In a large robot arm, a rod swings on a pin held in a fork. On the nut side a spacer must fill the room round the pin. Distances are from the end face of the bearing's inner ring, outward.

- Pin: Ø89.98 from 0 to 50, an undercut to 56, then M90 × 2 to 78.
- Inner ring: 90 mm bore. It is preloaded through this part by a locknut 16 mm wide.
- Lip seal for a Ø110 shaft, from 0 to 12. It swings with the rod.
- Fork: Ø110 H7 bore from 20 to 57, then a Ø160 recess.
- Radial load from pin to fork: 170 kN at peak.
- Grease inside, dusty air outside. 40 needed a year.

One ring does three jobs: it passes the nut's preload to the bearing, carries the fork on the pin, and gives the seal a running surface.

The length is 59 mm. Anything under 57 would let the nut pull on the fork instead of the bearing. At 59 the nut ends at 75, still on full thread.

The bore is 90.04, so the ring slides over the Ø89.98 pin by 0.06 while the preload is set. The outside is 109.92, a sliding fit in the fork. Over 37 mm of fork the 170 kN presses with 42 MPa. On the pin, where only 30 mm bear, it is 63 MPa. Quenched and tempered 42CrMo4 takes both.

It is turned from hollow bar, bore and outside in one chucking, so that they run true to each other. The outside is then ground for the seal's lip.

CAD program (CadQuery, mm):

```python
"""Rod sleeve."""

import cadquery as cq

LEAD_IN = 1
PLAY = 0.08
ROD_JOURNAL = 110

outside = ROD_JOURNAL - PLAY
inside = 90 + PLAY / 2
length = 59

result = (
    cq.Workplane("XY")
    .circle(outside / 2)
    .circle(inside / 2)
    .extrude(length)
    .faces("<Z or >Z")
    .edges()
    .chamfer(LEAD_IN)
)
```
